A servo hangs from this cover, which also holds the upper ends of its gear shafts. Heights are from its rim, places from the case centre: the body passes a 40.5 x 20.5 mm cut-out, and the mounting plate lies under z = 0.8 with four 4.4 mm holes on 49.5 x 10 mm, open to the ends. A 10 x 3 mm bearing sits at x = -10 from z = 9.5 under 218 N, with a 6 mm shaft whose spline must be free above z = 14.3; 5.5 x 1.6 mm bushes sit at x = 1 (210 N) and x = 10.15, flanges below z = 9.4, all centred to 0.04 mm. The output gear's lug, 2.4 mm wide, reaches 7.6 mm from its axis at z = 6.1 to 8.8 and must stop 95 degrees either side of -x against 2.1 N m. Two M1.6 screws at (-3.5, ±8.1) seat at z = 10, and four 2 mm screws at (±17.7, ±7.7) thread in from below. The rim stands on a 3 mm gear deck, whose 1 mm high lips, 38 x 18 mm outside, enter it; along its sides the deck is set back 1.05 mm, and there the cover's long walls run down to the sleeve at z = -3. Inside turn a 17.3 mm wheel at x = -10, up to z = 6.1, a 14.7 mm wheel at x = 1, up to z = 8.7, and a 15.3 mm wheel at x = 10.15, up to z = 1.7, with a 9 mm hub up to z = 6.1, each with 0.2 mm of end play. A 10.4 x 16 mm label lies on top at x = 9.6. We need 20,000 a year.

Tabs, bosses, stops and screw posts in one piece call for moulding, and PA6-GF30 has the stiffness for the shaft loads. The mould parts at the tabs' underside and needs no slides.

The bearing and bush seats are moulded with stock and cut in one set-up, because 0.04 mm is closer than moulding holds. The bearing's seat is 9.98 mm, a light press, in a boss with a 1.2 mm wall. A rib ties the three bosses together.

The stops are posts with flat faces that match the lug's. They meet it over about 2.5 x 2.2 mm, so 2.1 N m gives 332 N and 59 MPa. They lean on the side wall and the screw columns.

The tabs are 2.5 mm thick, each with a sloping rib 1.8 mm wide. The boss ends at z = 14.0, clear of the horn.

The model, in CadQuery:

```python
"""Gear cover."""

import math
import cadquery as cq

LENGTH, WIDTH, CORNER_R = 40.1, 20.1, 1.3
DECK_H = 3.0
DRAFT = 1.0
WALL, INSIDE_R = 1.2, 0.4
RIM = 1.0  # wall beside a locating lip
LIP_T = 0.8
SKIRT_L, SKIRT_PLAY = LENGTH - 2 * CORNER_R, 0.1  # the gear cover's long walls run down to the sleeve; the deck shows at the ends
CASE_SCREW_X, CASE_SCREW_Y = 17.7, 7.7
CASE_SCREWS = [(sx * CASE_SCREW_X, sy * CASE_SCREW_Y) for sx in (-1, 1) for sy in (-1, 1)]
CASE_HOLE_D, CASE_PILOT_D = 2.3, 1.7
TOP_SCREW_X, TOP_SCREW_Y = -3.5, 8.1
TOP_SCREWS = [(TOP_SCREW_X, sy * TOP_SCREW_Y) for sy in (-1, 1)]
SMALL_HOLE_D = 1.8
# gears: module, teeth, shift
SMALL_PINION, SECOND_WHEEL = (0.3, 11, 0.5), (0.3, 50, -0.5)
THIRD_WHEEL = (0.3, 48, -0.5)
THIRD_PINION, OUTPUT_WHEEL = (0.4, 13, 0.35), (0.4, 42, -0.35)


def tip_d(gear):
    module, teeth, shift = gear
    return round(module * (teeth + 2 + 2 * shift), 2)


def centres(pinion, wheel):
    return pinion[0] * (pinion[1] + wheel[1]) / 2


OUTPUT_X = -10.0
MIDDLE_X = OUTPUT_X + centres(THIRD_PINION, OUTPUT_WHEEL)
FAR_X = MIDDLE_X + centres(SMALL_PINION, SECOND_WHEEL)
TRAVEL = 95  # degrees each way, to the stops
TIP_ROOM = 0.25  # between tooth tips and the case
BUSH_D = 5.5
BUSH_L = 1.6
BUSH_FLANGE_T = 0.3
BUSH_TIGHT = 0.04
BUSH_SEAT_MOUTH = 0.15
# a pinion's stub that takes its wheel, and its full teeth
SMALL_STUB_L, SMALL_FACE = 1.2, 1.9
THIRD_STUB_L, THIRD_FACE = 2.5, 4.4
END_PLAY = 0.2
FLOOR_T = 1.6
FIRST_Z = FLOOR_T + BUSH_FLANGE_T
THIRD_Z = FIRST_Z + SMALL_STUB_L + SMALL_FACE
TRAIN_TOP = THIRD_Z + THIRD_FACE + THIRD_STUB_L
OUTPUT_Z = 3.8
UPPER_BEARING_D, UPPER_BEARING_W = 10, 3
UPPER_SEAT_D = UPPER_BEARING_D - 0.02
HUB_H = 1.2
OUTPUT_FACE = 4.1
JOURNAL_Z = 8.5
LUG_W = 2.4
TAB_Z, TAB_T, TAB_SPAN, TAB_W, TAB_R = 0.8, 2.5, 54.2, 18.2, 1.5
MOUNT_X, MOUNT_Y, MOUNT_D, MOUNT_SLOT = 49.5, 10.0, 4.4, 2.5  # standard servo mounting pattern
RIB_W, RIB_H, RIB_SLOPE_L, RIB_KNEE_R = 1.8, 1.6, 2.6, 2.0
SHOULDER_Z, PLATEAU_Z, DISC_Z, COLLAR_Z = 10.0, 12.0, 13.2, 14.0
PLATEAU_W, PLATEAU_END_X, PLATEAU_SLOPE_L, PLATEAU_LEAN = 18.3, 17.9, 2.1, 4.0
DISC_D, COLLAR_D, SHAFT_HOLE_D = 15.1, 10.6, 6.3
SHOULDER_R, EDGE_R, HIP_R = 0.4, 0.2, 0.6
NOTCH_W, NOTCH_FLARE, NOTCH_BLEND_R = 4.0, 0.7, 0.7
GROOVE_X, GROOVE_W, GROOVE_DEPTH, TONGUE_R = 2.2, 1.0, 0.3, 2.3
LABEL_X = 9.6
LABEL_L = 10.4
LABEL_W = 16.0
LABEL_R = 0.5
LABEL_RECESS = 0.2
VAULT_W, VAULT_END_X, VAULT_Z = 16.0, 15.4, 10.6  # room under the plateau
POST_R, COLUMN_R, BUSH_BOSS_R, BEARING_BOSS_R = 1.85, 1.75, 3.7, 6.2
STOP_POST_Z, STOP_POST_T, STOP_POST_R = 6.6, 4.5, 5.2
BEARING_BOSS_Z = OUTPUT_Z + JOURNAL_Z - DECK_H
UPPER_BEARING_Z = BEARING_BOSS_Z + END_PLAY
COVER_BUSH_Z = TRAIN_TOP + END_PLAY + BUSH_FLANGE_T - DECK_H


def slope(degrees):
    return math.tan(math.radians(degrees))


def pegs(places, radius, z0, z1, draft=0.0):
    """Round bosses or holes from z0 up to z1; with draft they narrow toward z1."""
    height = z1 - z0
    if draft:
        peg = cq.Solid.makeCone(radius, radius - height * slope(draft), height)
    else:
        peg = cq.Solid.makeCylinder(radius, height)
    return cq.Workplane(origin=(0, 0, z0)).pushPoints(places).eachpoint(lambda loc: peg.moved(loc), True)


def rounded(length, width, radius, x=0, y=0, z=0):
    """Rounded rectangle, ready to extrude."""
    outline = cq.Sketch().rect(length, width).vertices().fillet(radius)
    return cq.Workplane(origin=(x, y, z)).placeSketch(outline)


def case_outline(z, inset=0.0, radius=CORNER_R):
    return rounded(LENGTH - 2 * inset, WIDTH - 2 * inset, radius, z=z)


def round_ended(end_x, width, z):
    """Outline that is round about the output and square at end_x."""
    return (
        cq.Workplane(origin=(0, 0, z))
        .moveTo(OUTPUT_X, -width / 2)
        .lineTo(end_x, -width / 2)
        .lineTo(end_x, width / 2)
        .lineTo(OUTPUT_X, width / 2)
        .threePointArc((OUTPUT_X - width / 2, 0), (OUTPUT_X, -width / 2))
        .close()
    )


def cover_skin():
    """The gear cover's outside, solid."""
    rise = PLATEAU_Z - SHOULDER_Z
    beyond_slope = (
        cq.Workplane("XZ")
        .polyline([
            (PLATEAU_END_X + PLATEAU_SLOPE_L, SHOULDER_Z - rise),
            (PLATEAU_END_X - 2 * PLATEAU_SLOPE_L, PLATEAU_Z + rise),
            (LENGTH, PLATEAU_Z + rise),
        ])
        .close()
        .extrude(WIDTH, both=True)
    )
    plateau = (
        round_ended(PLATEAU_END_X + PLATEAU_SLOPE_L, PLATEAU_W, SHOULDER_Z)
        .extrude(rise, taper=PLATEAU_LEAN)
        .cut(beyond_slope)
        .edges()
        .filter(lambda e: SHOULDER_Z + 0.1 < e.Center().z < PLATEAU_Z - 0.1 and e.Center().x > 0)
        .fillet(HIP_R)
        .faces(">Z").edges().fillet(EDGE_R)
    )

    # mounting tabs, with open holes and a rib each
    tab_plane = cq.Workplane(origin=(0, 0, TAB_Z))
    tabs = (
        rounded(TAB_SPAN, TAB_W, TAB_R, z=TAB_Z)
        .extrude(TAB_T)
        .faces(">Z").edges().fillet(EDGE_R)
        .cut(tab_plane.rarray(MOUNT_X, MOUNT_Y, 2, 2).circle(MOUNT_D / 2).extrude(TAB_T))
        .cut(tab_plane.rarray(TAB_SPAN, MOUNT_Y, 2, 2).rect(TAB_SPAN - MOUNT_X, MOUNT_SLOT).extrude(TAB_T))
    )
    rib_z, rib_top = TAB_Z + TAB_T - EDGE_R, TAB_Z + TAB_T + RIB_H
    ribs = (
        cq.Workplane("XZ")
        .polyline([
            (-TAB_SPAN / 2, rib_z), (TAB_SPAN / 2, rib_z),
            (TAB_SPAN / 2 - RIB_SLOPE_L, rib_top), (RIB_SLOPE_L - TAB_SPAN / 2, rib_top),
        ])
        .close()
        .extrude(RIB_W / 2, both=True)
        .edges(">Z and |Y").fillet(RIB_KNEE_R)
        .edges()
        .filter(lambda e: abs(e.Center().y) > RIB_W / 4 and e.Center().z > TAB_Z + TAB_T)
        .fillet(EDGE_R)
    )

    # the long walls run on down beside the deck
    deck_ends = (
        cq.Workplane(origin=(0, 0, -DECK_H / 2))
        .rarray(SKIRT_L + LENGTH, 1, 2, 1)
        .box(LENGTH, WIDTH, DECK_H)
    )
    skin = (
        case_outline(TAB_Z)
        .extrude(SKIRT_PLAY - DECK_H - TAB_Z, taper=DRAFT / 2)
        .cut(deck_ends)
        .union(case_outline(TAB_Z).extrude(SHOULDER_Z - TAB_Z, taper=DRAFT))
        .faces(">Z").edges().fillet(SHOULDER_R)
        .union(plateau)
    )
    # stepped boss round the output
    for diameter, z0, z1 in ((DISC_D, PLATEAU_Z, DISC_Z), (COLLAR_D, DISC_Z, COLLAR_Z)):
        skin = skin.union(pegs([(OUTPUT_X, 0)], diameter / 2, z0, z1, 2 * DRAFT))
        skin = skin.faces(">Z").edges().fillet(EDGE_R)
    skin = skin.union(tabs).union(ribs)

    # notches for the heads of the top screws
    flare, mouth = NOTCH_W / 2 + 2 * NOTCH_FLARE, PLATEAU_W / 2 - TOP_SCREW_Y - NOTCH_FLARE
    notch = (
        cq.Workplane(origin=(TOP_SCREW_X, TOP_SCREW_Y, SHOULDER_Z))
        .moveTo(-NOTCH_W / 2, 0)
        .threePointArc((0, -NOTCH_W / 2), (NOTCH_W / 2, 0))
        .lineTo(NOTCH_W / 2, mouth)
        .lineTo(flare, mouth + 2 * NOTCH_FLARE)
        .lineTo(-flare, mouth + 2 * NOTCH_FLARE)
        .lineTo(-NOTCH_W / 2, mouth)
        .close()
        .extrude(PLATEAU_Z - SHOULDER_Z)
        .edges("|Z")
        .filter(lambda e: abs(e.Center().y - TOP_SCREW_Y - mouth) < 0.01)
        .fillet(NOTCH_BLEND_R)
    )
    skin = skin.cut(notch).cut(notch.mirror("XZ"))

    # groove across the plateau, round its tongue
    outer_r = TONGUE_R + GROOVE_W
    groove = (
        cq.Workplane(origin=(GROOVE_X, 0, PLATEAU_Z))
        .moveTo(0, WIDTH / 2)
        .lineTo(0, outer_r)
        .threePointArc((-outer_r, 0), (0, -outer_r))
        .lineTo(0, -WIDTH / 2)
        .lineTo(GROOVE_W, -WIDTH / 2)
        .lineTo(GROOVE_W, -TONGUE_R)
        .lineTo(0, -TONGUE_R)
        .threePointArc((-TONGUE_R, 0), (0, TONGUE_R))
        .lineTo(GROOVE_W, TONGUE_R)
        .lineTo(GROOVE_W, WIDTH / 2)
        .close()
        .extrude(-GROOVE_DEPTH)
        .edges("|Z")
        .filter(lambda e: e.Center().x > GROOVE_X + GROOVE_W / 2 and abs(e.Center().y) < 2 * TONGUE_R)
        .fillet(GROOVE_W / 2)
    )
    # recess for the label
    label = rounded(LABEL_L + 0.2, LABEL_W + 0.2, LABEL_R, x=LABEL_X, z=PLATEAU_Z).extrude(-LABEL_RECESS)
    return skin.cut(groove).cut(label)


def cover_room():
    """All that is hollow in the gear cover."""
    ceiling, seat_r, seat_top = SHOULDER_Z - WALL, UPPER_SEAT_D / 2, UPPER_BEARING_Z + UPPER_BEARING_W
    gear_top = OUTPUT_Z + HUB_H + OUTPUT_FACE - DECK_H + END_PLAY + TIP_ROOM
    output_room_r = tip_d(OUTPUT_WHEEL) / 2 + TIP_ROOM + 0.05
    third_room_r = tip_d(THIRD_WHEEL) / 2 + TIP_ROOM + 0.05
    output, bushes = [(OUTPUT_X, 0)], [(MIDDLE_X, 0), (FAR_X, 0)]

    vault = (
        round_ended(VAULT_END_X, VAULT_W, ceiling)
        .extrude(VAULT_Z - ceiling, taper=2 * DRAFT)
        .cut(pegs(TOP_SCREWS, NOTCH_W / 2 + LIP_T, ceiling, VAULT_Z, -2 * DRAFT))
        .faces(">Z").edges().fillet(INSIDE_R)
    )
    room = (
        case_outline(0, RIM, CORNER_R / 2)
        .extrude(ceiling, taper=DRAFT / 2)
        .faces(">Z").edges().fillet(INSIDE_R)
        .union(vault)
    )
    # corner posts, and columns round the top screws
    for x, y in CASE_SCREWS:
        post = rounded(4 * POST_R, 4 * POST_R, POST_R, x + math.copysign(POST_R, x), y + math.copysign(POST_R, y))
        room = room.cut(post.extrude(ceiling, taper=-DRAFT / 2))
    for x, y in TOP_SCREWS:
        column = rounded(2 * COLUMN_R + 0.2, 4 * COLUMN_R, COLUMN_R, x, y + math.copysign(COLUMN_R, y))
        room = room.cut(column.extrude(ceiling, taper=-DRAFT / 2))
    room = room.union(pegs(output, output_room_r, 0, gear_top, DRAFT / 2))
    room = room.union(pegs([(MIDDLE_X, 0)], third_room_r, 0, BEARING_BOSS_Z, DRAFT / 2))

    # bosses for the upper bearing and the two bushes, tied by a rib
    rib = (
        cq.Workplane(origin=(OUTPUT_X, 0, COVER_BUSH_Z))
        .box(FAR_X - OUTPUT_X, WALL, VAULT_Z - COVER_BUSH_Z, centered=(False, True, False))
    )
    room = (
        room.cut(pegs(output, BEARING_BOSS_R, BEARING_BOSS_Z, VAULT_Z))
        .cut(pegs(bushes, BUSH_BOSS_R, COVER_BUSH_Z, VAULT_Z))
        .cut(rib)
    )

    # posts that the output gear's lug meets at each end of the travel; they lean on the wall and the screws' columns
    stop_post = (
        cq.Workplane(origin=(OUTPUT_X, 0, STOP_POST_Z))
        .transformed(rotate=(0, 0, 180 - TRAVEL))
        .center(WIDTH / 2, -(LUG_W + STOP_POST_T) / 2)
        .rect(WIDTH, STOP_POST_T)
        .extrude(VAULT_Z - STOP_POST_Z)
    )
    stop_posts = (
        stop_post.union(stop_post.mirror("XZ"))
        .cut(pegs(output, STOP_POST_R, STOP_POST_Z, VAULT_Z))
        .cut(pegs([(MIDDLE_X, 0)], third_room_r, STOP_POST_Z, VAULT_Z))
    )
    room = room.cut(stop_posts)

    # seats and holes
    bearing_seat = (
        cq.Workplane("XZ", origin=(OUTPUT_X, 0, 0))
        .polyline([
            (0, BEARING_BOSS_Z), (seat_r + 0.3, BEARING_BOSS_Z), (seat_r, BEARING_BOSS_Z + 0.3),
            (seat_r, seat_top), (seat_r - 0.7, seat_top), (seat_r - 0.7, seat_top + 0.2),
            (SHAFT_HOLE_D / 2, seat_top + 0.2), (SHAFT_HOLE_D / 2, COLLAR_Z), (0, COLLAR_Z),
        ])
        .close()
        .revolve(360, (0, 0, 0), (0, 1, 0))
    )
    bush_r = (BUSH_D - BUSH_TIGHT) / 2
    room = (
        room.union(bearing_seat)
        .union(pegs(bushes, bush_r, COVER_BUSH_Z, COVER_BUSH_Z + BUSH_L))
        .union(pegs(bushes, bush_r + BUSH_SEAT_MOUTH, COVER_BUSH_Z, COVER_BUSH_Z + BUSH_SEAT_MOUTH, 45))
        .union(pegs(CASE_SCREWS, CASE_PILOT_D / 2, 0, ceiling, DRAFT / 2))
        .union(pegs(CASE_SCREWS, CASE_HOLE_D / 2, 0, 0.4, 40))
        .union(pegs(TOP_SCREWS, SMALL_HOLE_D / 2 + 0.05, 0, SHOULDER_Z, DRAFT / 2))
    )
    # the deck's room between the long walls
    deck_room = (
        cq.Workplane()
        .rect(SKIRT_L + 1, WIDTH - 2 * RIM)
        .extrude(SKIRT_PLAY - DECK_H, taper=-DRAFT / 2)
    )
    return room.union(deck_room)


result = cover_skin().cut(cover_room())
```
